- Upper half of a swivelling drive turret in a toy robot; a cover closes it from below.
- Datum: where the turret's vertical axis crosses the axle, which lies along x.
- Fixed sleeve above: bore 7.2 mm, outside 10.2 mm, from z = 16.5 to 22.3. Its lower end rests on the turret. A retaining ring, 5.8 mm inside and 1.2 mm thick, sits just above it.
- Drive shaft: 3 mm, between a bevel hub ending at z = 8.5 and a gear hub starting at z = 25.5.
- Axle: 2 mm at its bearings, shoulders at x = -5.9 and 6.0, wheel hubs from x = ±8. Mitre gears 10.6 mm across mesh between the shoulders.
- Tyres: 28.5 mm across, 3 mm wide, at x = ±13.
- Surrounding well: 46 mm across. Deck above: z = 18.
- Cover: joint at z = 0, screws 2.6 x 8 mm at (0, ±13), rising from z = 3.4.
- Load 110 N with a palm right above the turret, 2 N running. It must swivel with little friction, in lint.
- 200,000 a year.

Low swivel friction and an upright stance pull against each other: one wants a slim bearing, the other a long one. A hollow journal gives both. Outside it is only 7 mm; inside, a 3.2 mm bore runs 16.75 mm along the drive shaft.

- The weight rests on the sleeve's end at a mean radius of about 4.4 mm: 2 N × 0.2 × 4.4 mm = 1.8 mN·m of friction.
- A groove, 5.8 mm across and 1.4 mm wide, takes the ring and leaves a 1.3 mm wall round the bore.
- The drum is 44 mm across, 1 mm clear of the well. Its 1.6 mm roof clears the tyres by about 0.6 mm.
- A closed chamber keeps lint off the mitre gears. Its walls bear the axle in half-round seats of 2.2 mm.
- Nylon is tough and runs greased on steel. It is moulded with the parting at the axle, which leaves the seats open; only the groove needs two small side cores.

The part in CadQuery (millimetres):

```python
"""Turret. Heights count from 14 mm below the axle: the brief's datum is at z = 14 here."""

import math
import cadquery as cq

WALL = 1.6
DRAFT = 1.0
FINE_DRAFT = 0.6  # ribs, posts and bores
PLAY = 0.2  # running clearance in moulded parts
LEAD_IN = 0.3
SCREW_L = 8
PILOT_D = 2.1
BOSS_D = 5.5
TURRET_D = 44
SHAFT_D = 2
SHANK_D = 3
RUN_D = SHAFT_D + PLAY
SEATED = 0.05  # a crown or bevel gear meshes at full depth against the face that its teeth push it to
BEVEL_BACK = 6
BEVEL_HUB = 8.5
TYRE_D = 28
AXLE_Z = TYRE_D / 2
WHEEL_X = 8
CHEEK_X0, CHEEK_X1, CHAMBER_Y = BEVEL_BACK + PLAY / 2, WHEEL_X - 0.3, 7.2  # the walls that bear the axle
TURRET_Z1 = 30.5
TURRET_SCREW_Y = 13
TURRET_POST_Z = 19
JOURNAL_D = 7
JOURNAL_Z = 39.3
GROOVE_D = 5.8
GROOVE_Z = 36.6
RING_T = 1.2
GROOVE_W = RING_T + PLAY


def lean(height, draft=DRAFT):
    return abs(height) * math.tan(math.radians(draft))


TURRET_SCREWS = [(0, -TURRET_SCREW_Y), (0, TURRET_SCREW_Y)]


def turned(*corners):
    """A closed outline with corners (radius, height), revolved about the z axis."""
    return cq.Workplane("XZ").polyline(corners).close().revolve(360, (0, 0, 0), (0, 1, 0))


def peg(d, root, tip, at=((0, 0),), draft=FINE_DRAFT):
    """Upright round bosses or cored holes, d across at the height tip and drafted wider toward the height root."""
    wide = d / 2 + lean(tip - root, draft)
    low, high = (wide, d / 2) if root < tip else (d / 2, wide)
    cone = cq.Solid.makeCone(low, high, abs(tip - root), cq.Vector(0, 0, min(root, tip)))
    return cq.Workplane("XY").pushPoints(at).eachpoint(lambda loc: cone.moved(loc))


def block(length, width, root, tip, corner):
    """Upright rectangular ribs or pockets, length x width at the height root and drafted narrower toward the height tip."""
    inset = lean(tip - root, FINE_DRAFT)
    wide = cq.Sketch().rect(length, width).vertices().fillet(corner)
    narrow = cq.Sketch().rect(length - 2 * inset, width - 2 * inset).vertices().fillet(corner - inset)
    return (
        cq.Workplane("XY", origin=(0, 0, root))
        .placeSketch(wide, narrow.moved(cq.Location(cq.Vector(0, 0, tip - root))))
        .loft(ruled=True)
    )


def axle_chamber(roof):
    """Half of the closed room round the mitre gears, with the axle's two bearings in its walls."""
    grow = 2 * lean(AXLE_Z - roof, FINE_DRAFT)
    bearings = cq.Workplane("YZ", origin=(0, 0, AXLE_Z)).circle(RUN_D / 2).extrude(WHEEL_X + 1, both=True)
    return (
        block(2 * CHEEK_X1, 2 * CHAMBER_Y + grow, roof, AXLE_Z, corner=2)
        .cut(block(2 * CHEEK_X0, 2 * (CHAMBER_Y - 1.3), AXLE_Z, roof, corner=0.8))
        .cut(bearings)
    )


def make_turret():
    r, roof = TURRET_D / 2, TURRET_Z1 - WALL
    top_r = r - lean(TURRET_Z1 - AXLE_Z)
    turret = turned(
        (r - 1.4, AXLE_Z), (r, AXLE_Z), (top_r, TURRET_Z1 - 1), (top_r - 1, TURRET_Z1),
        (0, TURRET_Z1), (0, roof), (top_r - 1.9, roof), (top_r - 1.4, roof - 0.5),
    )
    turret = turret.union(axle_chamber(roof))

    # posts with cored holes for thread-forming screws, of the pilot's size halfway down the thread
    pilot_d = PILOT_D - 2 * lean(roof - TURRET_POST_Z - SCREW_L / 2, FINE_DRAFT)
    turret = (
        turret.union(peg(BOSS_D, roof, TURRET_POST_Z, TURRET_SCREWS))
        .cut(peg(pilot_d, TURRET_POST_Z, roof, TURRET_SCREWS))
        .cut(peg(PILOT_D, TURRET_POST_Z, TURRET_POST_Z + LEAD_IN, TURRET_SCREWS, draft=45))
    )

    # the hollow journal with the collar's groove; its bore runs on the drive shaft, which keeps the turret upright
    j, top = JOURNAL_D / 2, GROOVE_Z + GROOVE_W
    shoulder = j - lean(GROOVE_Z - TURRET_Z1, FINE_DRAFT)
    journal = turned(
        (0, TURRET_Z1), (j + 0.2, TURRET_Z1), (j, TURRET_Z1 + 0.2), (shoulder, GROOVE_Z),
        (GROOVE_D / 2, GROOVE_Z), (GROOVE_D / 2, top), (shoulder, top),
        (shoulder - 0.05, JOURNAL_Z - 0.4), (shoulder - 0.45, JOURNAL_Z), (0, JOURNAL_Z),
    )
    mouth, bore_r = AXLE_Z + BEVEL_HUB + SEATED, (SHANK_D + PLAY) / 2
    # a straight bore with a lead-in at both ends
    bore = turned(
        (0, mouth), (bore_r + LEAD_IN, mouth), (bore_r, mouth + LEAD_IN),
        (bore_r, JOURNAL_Z - LEAD_IN), (bore_r + LEAD_IN, JOURNAL_Z), (0, JOURNAL_Z),
    )
    return turret.union(journal).union(peg(SHANK_D + 3, roof, mouth)).cut(bore)


result = make_turret()
```
